Three bulkheads stand in the nylon fuselage of a small uncrewed aircraft, and a straight member on each side keeps them in line. Please design that member. Two per aircraft make 40 a year.

From the rear bulkhead's outer face as datum, the others' outer faces lie 582 and 1,002 mm forward. Each bulkhead is 3 mm thick and has a 9.8 mm round hole for the member, all on one line.

The fuselage grows about 0.11 mm per metre and kelvin, from -10 °C in the air to 70 °C in the sun, and the member must not resist that. It may be fixed in the middle bulkhead only, and must never slip out of the other two. A hand reaching into the bay can push it sideways with 20 N, midway between bulkheads.

This is a plain drawn tube of 6061-T6, 9.525 mm across with a 0.9 mm wall, sawn to length. Both ends are then deburred, inside and out, since the tube is pushed through the bulkheads' holes and its ends stay bare.

The tube slides through the holes with 0.3 mm of play. Bonded in the middle bulkhead, it is free at both ends. Over the longer bay of 582 mm the nylon moves about 2.5 mm against the aluminium for 50 K, so each end stands 6 mm past the outer bulkhead. That makes the tube 1,014 mm long.

The sideways push gives 20 N x 576 mm / 4 = 2.9 N m, or 60 MPa at a section modulus of 48 mm³, well below the alloy's yield of about 275 MPa. One tube weighs 67 g. Because it slides, it carries no lengthwise load and adds almost nothing to the fuselage's stiffness.

CAD program (CadQuery, mm):

```python
"""Longeron. Its rear end is z = 0, 6 mm behind the rear bulkhead's outer face, and z points forward."""

import cadquery as cq

NOSE_JOINT, REAR_JOINT = 720, -250  # joints between the printed lengths
LIP = 16
LONGERON = (9.525, 0.9)
LONGERON_OVER = 6  # its ends slide in nose and rear bulkhead as the shell grows with heat
BULKHEAD_X = (NOSE_JOINT + LIP, REAR_JOINT - LIP)  # their outer faces

d, wall = LONGERON
bore = d - 2 * wall
length = BULKHEAD_X[0] - BULKHEAD_X[1] + 2 * LONGERON_OVER

result = cq.Workplane("XY").circle(d / 2).circle(bore / 2).extrude(length)
```
